This part links an SK40 tool holder to the spindle's gripper and carries coolant at 70 bar and 30 l/min from a 7 mm port at its head, losing 3 bar at most; 20,000 are needed a year. Measured from the holder's 23 mm end face, it enters a 17 H7 counterbore 8 mm deep with a chamfered mouth, then an M16 x 2 hole usable to 32 mm, and carries a 14 x 1.5 mm O-ring that seals in the counterbore at 15 to 25% squeeze; on the other side the gripper needs a 14 mm neck, a 19 mm head, a 15 degree pulling face with its outer edge at 20 mm, and a flat end at 26 mm. It is tightened with a 19 mm spanner to 50 Nm, pulled with 15 kN at every tool change and 37.5 kN once in proof, and must neither yield nor dent.

The head must resist denting while the thread stays tough, so I choose 16MnCr5, turned from bar, with the thread side stopped off during case-hardening. Neck, pulling face, head, pilot and seating face are ground afterwards.

- **Bore:** 7 mm throughout. Coolant runs at 13 m/s and loses about 1.4 bar. The 60 degree countersinks serve as grinding centres.
- **Weakest section:** the 13 mm thread relief, 94 mm². The proof load alone gives 37,500 / 94 = about 400 MPa, against a core yield of at least 590 MPa. Its corners are R0.8.
- **Pilot:** 16.975 mm, 7 mm long. Its groove has a 14.6 mm floor, which squeezes the 1.5 mm cord 20%.
- **Undercut:** 16.5 mm across, so that the wheel's corner has room where pilot meets seat.
- **Flange:** 23 mm, with two flats 18.9 mm apart. Two leave more seating area than six would.
- **Nose:** 13 mm, under the thread's 13.4 mm root, so it finds the hole before the thread engages.

CAD program (CadQuery, mm):

```python
"""Stud."""

from math import ceil, cos, radians, tan
import cadquery as cq

TIP_Z, END_Z = -28, 26
HEAD_D, NECK_D = 19, 14
PULL_Z, PULL_ANGLE = 20, 15          # pulling face, at the head's rim
LEAD_L, LEAD_ANGLE = 2, 30           # lead-in for the gripper's fingers
NECK_FILLET, HEAD_EDGE = 1, 0.4
ROOT_D, ROOT_Z = 14.2, 9.3           # the neck's root, where the grinding wheel runs out
FLANGE_D, FLANGE_L, FLATS = 23, 3.5, 18.9
FLANGE_CHAMFER, FLANGE_EDGE = 0.5, 1
CONE_ANGLE, CONE_FILLET = 45, 1
COUNTERBORE_D, PILOT_PLAY = 17, 0.025
PILOT_D = COUNTERBORE_D - PILOT_PLAY
PILOT_L, PILOT_CHAMFER = 7, 0.3
UNDERCUT_D, UNDERCUT_L = 16.5, 1.2   # room for the corner of the wheel that grinds pilot and seat
UNDERCUT_FILLET = 0.5
RAMP = 30                            # slope into the undercut, and off the neck's root
CORD = 1.5
GROOVE_Z, GROOVE_W, GROOVE_EDGE = -4.3, 2.2, 0.1
GROOVE_D, GROOVE_FILLET = 14.6, 0.5  # the groove's floor, well rounded as it carries the preload
THREAD_D, PITCH, THREAD_ANGLE = 16, 2, 60
THREAD_PLAY = 0.15                   # off crest, flanks and root alike: well inside 6g, with room to grow in the quench
CREST_D = THREAD_D - THREAD_PLAY
VEE = PITCH * cos(radians(THREAD_ANGLE / 2))        # height of the ISO profile's sharp triangle
THREAD_DEPTH, THREAD_FILLET = VEE * 17 / 24, VEE / 6
MINOR_D = CREST_D - 2 * THREAD_DEPTH
THREAD_FROM, THREAD_TO, RUN_ANGLE = -25.2, -10.5, 45
RELIEF_D, RELIEF_FILLET = 13, 0.8
NOSE_D, NOSE_CHAMFER, NOSE_EDGE = 13, 1.2, 1
BORE_D = 7                           # one diameter from end to end
SINK_D, SINK_ANGLE = 8.5, 60


def slope(angle):
    return tan(radians(angle))


def outline():
    """The outside from tip to head, as corners (radius, z, fillet)."""
    nose, crest, relief, pilot, undercut, flange, root, neck, head = (
        d / 2 for d in (NOSE_D, CREST_D, RELIEF_D, PILOT_D, UNDERCUT_D, FLANGE_D, ROOT_D, NECK_D, HEAD_D))
    return {
        "tip": (nose - NOSE_CHAMFER, TIP_Z, 0),
        "nose": (nose, TIP_Z + NOSE_CHAMFER, NOSE_EDGE),
        "nose end": (nose, THREAD_FROM, 0),
        "thread": (crest, THREAD_FROM + (crest - nose) / slope(RUN_ANGLE), 0),
        "thread end": (crest, THREAD_TO - (crest - relief) / slope(RUN_ANGLE), 0),
        "relief": (relief, THREAD_TO, RELIEF_FILLET),
        "relief end": (relief, -PILOT_L, RELIEF_FILLET),
        "pilot face": (pilot - PILOT_CHAMFER, -PILOT_L, 0),
        "pilot": (pilot, -PILOT_L + PILOT_CHAMFER, 0),
        "pilot end": (pilot, -UNDERCUT_L, 0),
        "undercut": (undercut, -UNDERCUT_L + (pilot - undercut) / slope(RAMP), UNDERCUT_FILLET),
        "undercut end": (undercut, 0, UNDERCUT_FILLET),
        "seat": (flange - FLANGE_CHAMFER, 0, 0),
        "rim": (flange, FLANGE_CHAMFER, 0),
        "rim end": (flange, FLANGE_L, FLANGE_EDGE),
        "root": (root, FLANGE_L + (flange - root) / slope(CONE_ANGLE), CONE_FILLET),
        "root end": (root, ROOT_Z, 0),
        "neck": (neck, ROOT_Z + (root - neck) / slope(RAMP), 0),
        "neck end": (neck, PULL_Z - (head - neck) * slope(PULL_ANGLE), NECK_FILLET),
        "head": (head, PULL_Z, HEAD_EDGE),
        "head end": (head, END_Z - LEAD_L, 0),
        "end": (head - LEAD_L * slope(LEAD_ANGLE), END_Z, 0),
    }


def thread_turn():
    """One turn of the thread's groove with its rounded root, from z = 0."""
    apex = MINOR_D / 2 - THREAD_FILLET
    half = (THREAD_D / 2 - apex) * slope(THREAD_ANGLE / 2)
    path = cq.Workplane(obj=cq.Wire.makeHelix(PITCH, PITCH, MINOR_D / 2))
    vee = (
        cq.Sketch()
        .polygon([(apex, 0), (THREAD_D / 2, -half), (THREAD_D / 2, half), (apex, 0)])
        .vertices("<X")
        .fillet(THREAD_FILLET)
        .reset()
    )
    return cq.Workplane("XZ").placeSketch(vee).sweep(path, isFrenet=True).val()


corners = outline().values()
groove_turn = thread_turn()

# Turned body
section = cq.Sketch().polygon(
    [(0, TIP_Z), *[(r, z) for r, z, _ in corners], (0, END_Z), (0, TIP_Z)])
for r, z, radius in corners:
    if radius:
        section = section.vertices(cq.selectors.NearestToPointSelector((r, z, 0))).fillet(radius).reset()
stud = cq.Workplane("XZ").placeSketch(section).revolve(360, (0, 0, 0), (0, 1, 0))

# Seal groove, with a rounded floor and broken lips
groove = (
    cq.Sketch()
    .push([(GROOVE_D / 2 + CORD, GROOVE_Z)])
    .rect(2 * CORD, GROOVE_W)
    .reset()
    .vertices()
    .fillet(GROOVE_FILLET)
    .reset()
)
stud = (
    stud.cut(cq.Workplane("XZ").placeSketch(groove).revolve(360, (0, 0, 0), (0, 1, 0)))
    .edges(cq.selectors.BoxSelector((-1, -1, GROOVE_Z - GROOVE_W), (1, 1, GROOVE_Z + GROOVE_W)))
    .edges(cq.selectors.RadiusNthSelector(-1))
    .chamfer(GROOVE_EDGE)
)

# Coolant bore, countersunk at both ends
for end in (">Z", "<Z"):
    stud = stud.faces(end).workplane(origin=(0, 0, 0)).cskHole(BORE_D, SINK_D, SINK_ANGLE)

# Wrench flats
stud = stud.cut(
    cq.Workplane("XY")
    .polarArray(FLATS / 2, 0, 360, 2)
    .box(FLANGE_D - FLATS, FLANGE_D, 2 * ROOT_Z, centered=(False, True, True))
)

# Thread, from the nose into the relief
turns = range(-1, ceil((THREAD_TO - THREAD_FROM) / PITCH))
stud = stud.cut(
    cq.Workplane("XY")
    .pushPoints([(0, 0, THREAD_FROM + n * PITCH) for n in turns])
    .eachpoint(lambda loc: groove_turn.moved(loc))
)

result = stud
```
